- Ties one end of a vacuum pump to the floor or a pallet; one at each end, 6,000 a year.
- Datum: the end face of the pump's steel tray, and the floor.
- Two M5 screws, 78 mm apart and 23 mm above the floor, clamp a plastic cover against the tray. The part goes between them, in a 3 mm gap.
- The cover's wall is 3.5 mm thick, and its lower edge is 9 mm above the floor.
- Floor bolts: two M10, 180 mm apart, 17 mm out from the datum.
- The pump's weight stands on its own rubber feet, which settle by a millimetre or two.
- Worst load: 1 kN lengthwise during transport, all on one end.

A plain angle does this job: 3 mm mild steel, laser cut, bent once and zinc plated. The thickness fills the gap, so the cover's own screws clamp the bracket and no extra fixings are needed.

The foot runs out under the cover's edge with 6 mm to spare. It is 214 mm wide and 37.5 deep, with 11 mm holes for the M10 bolts. Their edges lie 5.5 mm beyond the bend, so bending does not pull them oval.

The upright is 30 mm high. Its screw holes are slots, 5.6 mm wide and 9.5 high, so the pump can sink up to 3.5 mm on its feet while the bracket stays flat on the floor.

With 1 kN at 23 mm height, the bend carries 23 N·m. Over the full width that is 23,000 / (214 × 3²/6) = 72 MPa. The load enters at two screws, so the local stress is higher, but mild steel has room for that.

The model, in FreeCAD:

```python
"""Floor bracket."""

import math

import FreeCAD as App
import Part
from FreeCAD import Vector

COWL_SCREW_X = 39
COWL_SCREW_Z = 23
BRACKET_T = 3
BRACKET_W, BRACKET_L, FLOOR_HOLE_X, FLOOR_HOLE_Y = 214, 37.5, 90, 17
BRACKET_H = 30


def folded(t, half, length, high):
    """An L-shaped sheet along x, with a bend of inner radius t."""
    def at(y, z):
        return Vector(-half, y, z)

    def bend(r, start, end):
        middle = 2 * t - r * math.sqrt(0.5)
        return Part.Arc(start, at(middle, middle), end).toShape()

    profile = Part.Wire([
        Part.makeLine(at(length, 0), at(2 * t, 0)),
        bend(2 * t, at(2 * t, 0), at(0, 2 * t)),
        Part.makeLine(at(0, 2 * t), at(0, high)),
        Part.makeLine(at(0, high), at(t, high)),
        Part.makeLine(at(t, high), at(t, 2 * t)),
        bend(t, at(t, 2 * t), at(2 * t, t)),
        Part.makeLine(at(2 * t, t), at(length, t)),
        Part.makeLine(at(length, t), at(length, 0)),
    ])
    return Part.Face(profile).extrude(Vector(2 * half, 0, 0))


def oblong(x0, x1, z0, z1, t, r):
    """A block through the upright wall, its corners rounded by r."""
    block = Part.makeBox(x1 - x0, t, z1 - z0, Vector(x0, 0, z0))
    return block.makeFillet(r, [e for e in block.Edges if e.BoundBox.YLength > t / 2])


def bracket_sheet():
    t, half = BRACKET_T, BRACKET_W / 2
    sheet = folded(t, half, BRACKET_L, BRACKET_H)

    floor_corners = [e for e in sheet.Edges
                     if abs(abs(e.CenterOfMass.x) - half) < 0.01 and abs(e.CenterOfMass.y - BRACKET_L) < 0.01]
    sheet = sheet.makeFillet(20, floor_corners)
    wall_corners = [e for e in sheet.Edges
                    if abs(abs(e.CenterOfMass.x) - half) < 0.01 and abs(e.CenterOfMass.z - BRACKET_H) < 0.01]
    sheet = sheet.makeFillet(4, wall_corners)

    holes = [Part.makeCylinder(11 / 2, t, Vector(x, FLOOR_HOLE_Y, 0)) for x in (-FLOOR_HOLE_X, FLOOR_HOLE_X)]
    slots = [oblong(x - 2.8, x + 2.8, COWL_SCREW_Z - 6, COWL_SCREW_Z + 3.5, t, 2.7) for x in (-COWL_SCREW_X, COWL_SCREW_X)]
    for tool in holes + slots:
        sheet = sheet.cut(tool)
    return sheet


result = bracket_sheet()
Part.show(result)
```
